The rear end of a cart's crate rack needs closing, and people walking behind the cart need a stop button there. Heights are above the cart's deck, which is 345 mm from the floor.

- Two posts of 40 mm tube, centred 250 mm to either side, have M5 threads in their rear faces at heights of 115, 500 and 885 mm.
- Two cross tubes between the posts, flush with their rear faces, span heights 3 to 43 mm and 912 to 952 mm. The rack must be closed from the foot of the lower tube to the top of the upper one.
- The button is a standard 22 mm panel unit. It must sit on the centreline, 1.0 to 1.3 m above the floor, and is hit with about 100 N.
- The rack stands high on the cart, so mass counts.
- The part comes off for service. 20 a year, indoors.

A flat sheet does the whole job. In 2 mm 5052 aluminium it weighs about 2.7 kg; steel of the same thickness would weigh 8 kg, high up on the cart.

It is 538 mm wide, 1 mm short of the posts' outer faces on each side, so no edge stands out. It runs from 3 to 952 mm above the deck. Six 6 mm holes match the posts' threads, with 0.5 mm of play all round for a welded rack.

A thin sheet would give under a blow in mid-span. I therefore put the button hole, 22.3 mm, at a height of 825 mm, which is 1,170 mm above the floor. The upper cross tube begins 87 mm higher and backs the sheet when the button is hit.

The laser cuts everything in one pass, and powder coating finishes it. No bends are needed, as posts and tubes support all four edges.

The part in build123d (millimetres):

```python
"""End panel, drawn lying flat: X = 0 is the cart's centreline and Y is the height above the deck.

The constants whose names end in Z or ZS are heights above the floor.
"""

from collections import namedtuple
from build123d import *

DECK_Z = 345
ROOF_Z = 1300
LEAD_IN = 0.5  # chamfer on sunk bores, of which this panel has none
TUBE = 40
RACK_X = 250
ROOF_T = 3
LIGHT_T = 2
RACK_SPACER = (9, 28, 3)  # washer between deck and rack: bore, outside diameter, height
RACK_Z = DECK_Z + RACK_SPACER[2]
PANEL_SCREW_ZS = (460, 845, 1230)
BUTTON_HOLE = 22.3
REAR_STOP_Z = 1170
BOTTOM = (Align.CENTER, Align.CENTER, Align.MIN)
Bore = namedtuple("Bore", "at along d depth tap sunk", defaults=[False, False])


def facing(origin, z_dir, x_dir=None):
    """A place whose Z points along z_dir."""
    return Location(Plane(origin, x_dir=x_dir, z_dir=z_dir))


def outline(corners):
    """A sketch through corners (x, y) or (x, y, radius), counter-clockwise."""
    with BuildSketch() as sketch:
        Polygon(*[c[:2] for c in corners], align=None)
        for x, y, radius in (c for c in corners if len(c) > 2 and c[2]):
            fillet(sketch.vertices().sort_by_distance((x, y, 0))[0], radius)
    return sketch.sketch


def drill(bores):
    """Drills each bore into the piece that is being built."""
    for bore in bores:
        with Locations(facing(bore.at, bore.along)):
            Cylinder(bore.d / 2, bore.depth, align=BOTTOM, mode=Mode.SUBTRACT)
            if bore.sunk:
                Cone(bore.d / 2 + LEAD_IN, bore.d / 2, LEAD_IN, align=BOTTOM, mode=Mode.SUBTRACT)


def pierce(plane, points, d, t):
    """Round holes through a sheet that lies on plane."""
    drill([Bore(plane.from_local_coords((*p, 0)), plane.z_dir, d, t) for p in points])


def sheet(plane, corners, t):
    """A flat face of a sheet piece, standing t above plane."""
    extrude(plane * outline(corners), t, dir=plane.z_dir)


def box(x0, x1, y0, y1, radius=0):
    return [(x0, y0, radius), (x1, y0, radius), (x1, y1, radius), (x0, y1, radius)]


half = RACK_X + TUBE / 2 - 1
with BuildPart() as panel:
    sheet(Plane.XY, box(-half, half, RACK_Z - DECK_Z, ROOF_Z - ROOF_T - DECK_Z, 3), LIGHT_T)
    pierce(Plane.XY, [(x, z - DECK_Z) for x in (-RACK_X, RACK_X) for z in PANEL_SCREW_ZS], 6, LIGHT_T)
    pierce(Plane.XY, [(0, REAR_STOP_Z - DECK_Z)], BUTTON_HOLE, LIGHT_T)

result = panel.part
```
